The moving iron of a relay rocks through 2.7° on the front edge of a yoke plate 1.5 mm thick. That edge's top is the datum, y upward. The edge lies in a notch 14.4 mm wide between two ears, each 2.3 mm wide, which must keep the iron from shifting sideways, up or down. A magnet pole of 8.5 mm diameter faces it at y = -13.4, and about 27 µWb must pass from pole to yoke at pull-in. A return spring hooks on 3.3 mm above the edge and pulls 5.7 N. An insulating contact carrier is fastened to the front with two 2 mm rivets at (±4, -7). The iron must let go of the pole when current stops. Production is 300,000 a year.

Soft magnetic behaviour at a low price means low-carbon steel, DC01, annealed after blanking. A flat plate 1.5 mm thick does every job, so one die stroke makes it.

The main plate is 24 mm wide and reaches to y = -18.7, which covers the whole pole. Above it a neck 14.2 mm wide fits the notch with 0.1 mm a side. At the neck 27 µWb through 21.3 mm² is 1.3 T, below saturation.

Shoulders 19 mm wide sit over the ears and the main plate under them, with 0.1 mm of play each way, so the iron can rock but not climb out.

A lug 3 mm wide carries the spring in two round notches at 3.3 mm. Two 2.1 mm holes take the rivets. Copper plating of 0.025 mm keeps a small non-magnetic gap at pole and hinge, so that the plate releases.

CAD program (build123d, mm):

```python
"""Armature. Its copper plating is the residual gap that keeps it from sticking to the core."""

from build123d import *

CUT = Mode.SUBTRACT
POLE_PITCH = 8
BETWEEN_X = (-POLE_PITCH / 2, POLE_PITCH / 2)
IRON = 1.5
YOKE_HALF = 9.5
EAR_W = 2.3
LUG_W = 3
LUG_H = 6
SPRING_ARM = 3.3
ARM_HALF = 12
ARM_DROP = 18.7
RIVET_Y = -7
RIVET_D = 2
RIVET_HOLE = RIVET_D + 0.1
RIVETS = [(x, RIVET_Y) for x in BETWEEN_X]


def span(xs, ys, mode=Mode.ADD, r=0):
    """A rectangle between two x and two y, with corner radius r."""
    w, h = abs(xs[1] - xs[0]), abs(ys[1] - ys[0])
    with Locations((sum(xs) / 2, sum(ys) / 2)):
        return RectangleRounded(w, h, r, mode=mode) if r else Rectangle(w, h, mode=mode)


def about(half, middle=0):
    return middle - half, middle + half


def spring_lug(root, hinge):
    """A round-topped finger with two notches for the spring's hook."""
    with BuildSketch() as lug:
        span(about(LUG_W / 2), (root, hinge + LUG_H))
        fillet(lug.vertices().group_by(Axis.Y)[-1], 1.2)
        with Locations(*[(s * (LUG_W / 2 + 0.4), hinge + SPRING_ARM) for s in (-1, 1)]):
            Circle(0.9, mode=CUT)
    return lug.sketch


with BuildPart() as armature:
    with BuildSketch():
        span(about(ARM_HALF), (-ARM_DROP, -IRON - 0.1), r=1)
        span(about(YOKE_HALF - EAR_W - 0.1), (-2 * IRON, 1))
        span(about(YOKE_HALF), (0.1, 1.7), r=0.5)  # shoulders over the yoke's ears
        add(spring_lug(0, 0))
        with Locations(*RIVETS):
            Circle(RIVET_HOLE / 2, mode=CUT)
    extrude(amount=IRON)

result = armature.part
```
